A camera drone's slide-in battery needs its lower case, 100,000 a year, to UL 94 V-0, holding three pouch cells stacked to 39 x 76 x 24.3 mm that may swell 6%, and an upright board of 38.6 x 24 x 0.8 mm whose rear face is 7.4 mm behind the case's front. Measured from the bay's floor and centreline and the case's front, the bay has rails 42.1 mm apart, flank walls 25.2 mm out, a tail face 86 mm back, and two fixed catches whose inner sides are 24.2 mm out and whose front faces are 83.8 mm back; six blades at 2.5 mm pitch enter the front 5 mm up, a push button sits behind the front 13.2 mm to the left and 6.8 mm up, and a lid closes the case 26.8 mm up. The 198 g pack must stay in at 3 g, about 6 N, yet come out with less than 8 N from each of two fingers.

Cells, board, plug, button and catches all meet in this one case, so I mould it in one piece from flame-retardant PC-ABS, with 1 mm walls and floor. Inside height above the floor is 25.8 mm, which leaves the cells 1.5 mm to swell.

- **Latches.** An arm 1.7 mm thick and 7 mm high runs back along each flank from a root 71 mm behind the front. Its barb overlaps the catch by 0.8 mm. Pressed near its end, 18 mm from the root, it frees the catch at about 5 N (E = 2,400 MPa). The finger pads stand out of the tail.
- **Board.** Two pairs of ribs leave 0.9 mm slots for the 0.8 mm board.
- **Front wall.** A 16.4 x 4.8 mm window admits the blades. A U-shaped slot frees a tongue 4.4 mm wide, which bends in to press the button, so no separate key is needed.
- **Moulding.** Walls have 0.5 degrees of draft, and the floor's inner edge has a 0.5 mm radius.

The model, in CadQuery:

```python
"""Battery tray, in the drone's coordinates: the bay's floor lies at z = 45.5, its centreline at x = 0 and the case's front at y = -10; x points left and y toward the tail."""

import math
import cadquery as cq

TAIL_Y = 76
DECK_Z = 45.5
THIN_BOARD = 0.8
PLUG_Z = 50.5
PACK_HALF, PACK_Y, PACK_TOP, PACK_WALL = 21.1, (-10, 78), 73.3, 1
LATCH_X, LATCH_Y, LATCH_Z, LATCH, POST_X, POST_Y, BARB = 22.2, 57, (48, 55), 1.7, 24.2, 73.8, 0.8  # 5 N on each pad frees the pack
WAKE, TONGUE = (13.2, 5.8), 11  # the pack's button, on the protection board, and the length of the tongue over it
GUARD_Y = -2.6  # the back of the protection board


def outline(corners, z):
    """A closed outline at height z through corners (u, v, r), where r is a radius."""
    spots = [cq.Vector(u, v) for u, v, r in corners]
    ends = []
    for k, p in enumerate(spots):
        a, b = (spots[k - 1] - p).normalized(), (spots[(k + 1) % len(spots)] - p).normalized()
        leg = corners[k][2] / math.tan(a.getAngle(b) / 2)
        ends.append((p + a * leg, p + b * leg))
    wire = cq.Workplane("XY", origin=(0, 0, z)).moveTo(ends[-1][1].x, ends[-1][1].y)
    for (p, q), (u, v, r) in zip(ends, corners):
        wire = wire.lineTo(p.x, p.y)
        if r:
            wire = wire.tangentArcPoint((q.x, q.y), relative=False)
    return wire.close().val()


def inset(corners, gap):
    """The same counterclockwise outline, gap further in."""
    spots = [cq.Vector(u, v) for u, v, r in corners]
    out = []
    for k, p in enumerate(spots):
        a, b = (p - spots[k - 1]).normalized(), (spots[(k + 1) % len(spots)] - p).normalized()
        q = p + cq.Vector(-a.y - b.y, a.x + b.x) * (gap / (1 + a.dot(b)))
        r = corners[k][2]
        out.append((q.x, q.y, r - math.copysign(gap, a.cross(b).z) if r else 0))
    return out


def prism(corners, start, end, draft):
    """The outline extruded from one height to another, narrowing by the draft angle."""
    narrow = inset(corners, abs(end - start) * math.tan(math.radians(draft)))
    return cq.Workplane(obj=cq.Solid.makeLoft([outline(corners, start), outline(narrow, end)], True))


def pack_plan(wall=0):
    half, front, back = PACK_HALF - wall, PACK_Y[0] + wall, PACK_Y[1] - wall
    return [(half, front, 2 - wall), (half, back, 3.5 - wall), (-half, back, 3.5 - wall), (-half, front, 2 - wall)]


def pack_latch():
    """A spring arm with a barb and a finger pad: pinch both to draw the battery out."""
    x, out, catch, end = LATCH_X, LATCH_X + LATCH, POST_Y - 0.2, PACK_Y[1] + 2.5
    plan = [(PACK_HALF - 0.7, LATCH_Y, 0), (out, LATCH_Y + 2, 1), (out, catch - 3.4, 0), (POST_X + BARB, catch - 0.4, 0), (POST_X + BARB, catch, 0), (out, catch, 0), (out, TAIL_Y + 0.6, 0),
            (out + 0.5, TAIL_Y + 1.4, 0.5), (out + 0.1, end, 0.6), (x, end, 0.4), (x, LATCH_Y + 4, 0.6), (PACK_HALF - 0.7, LATCH_Y + 4, 0)]
    return prism(plan, LATCH_Z[1], LATCH_Z[0], 0.5)


def wake_slot():
    """It frees a tongue of the front wall, which presses the pack's button."""
    return (
        cq.Workplane("XZ", origin=(WAKE[0], PACK_Y[0] + 1.5, DECK_Z + PACK_WALL + WAKE[1]))
        .polyline([(-3.2, TONGUE), (-3.2, -3.2), (3.2, -3.2), (3.2, TONGUE), (2.2, TONGUE), (2.2, -2.2), (-2.2, -2.2), (-2.2, TONGUE)])
        .close()
        .extrude(2.5)
    )


def pack_window():
    return cq.Workplane("XZ", origin=(0, PACK_Y[0] + 1.5, PLUG_Z)).rect(16.4, 4.8).extrude(2.5)


rim = PACK_TOP - PACK_WALL
tray = (
    prism(pack_plan(), rim, DECK_Z, 0.5)
    .cut(prism(pack_plan(PACK_WALL), rim, DECK_Z + PACK_WALL, 0.5))
    .faces("<Z[1]").edges().fillet(PACK_WALL / 2)
)

latch = pack_latch()
tray = tray.union(latch).union(latch.mirror("YZ"))

# the board's slots
ribs = (
    cq.Workplane("XY", origin=(0, 0, DECK_Z + 0.5))
    .pushPoints([(x, y) for x in (PACK_HALF - 2.3, 2.3 - PACK_HALF) for y in (GUARD_Y + 0.6, GUARD_Y - THIN_BOARD - 0.6)])
    .rect(3.4, 1.1)
    .extrude(8.5, taper=0.5)
)
tray = tray.union(ribs).cut(pack_window()).cut(wake_slot())

result = tray
```
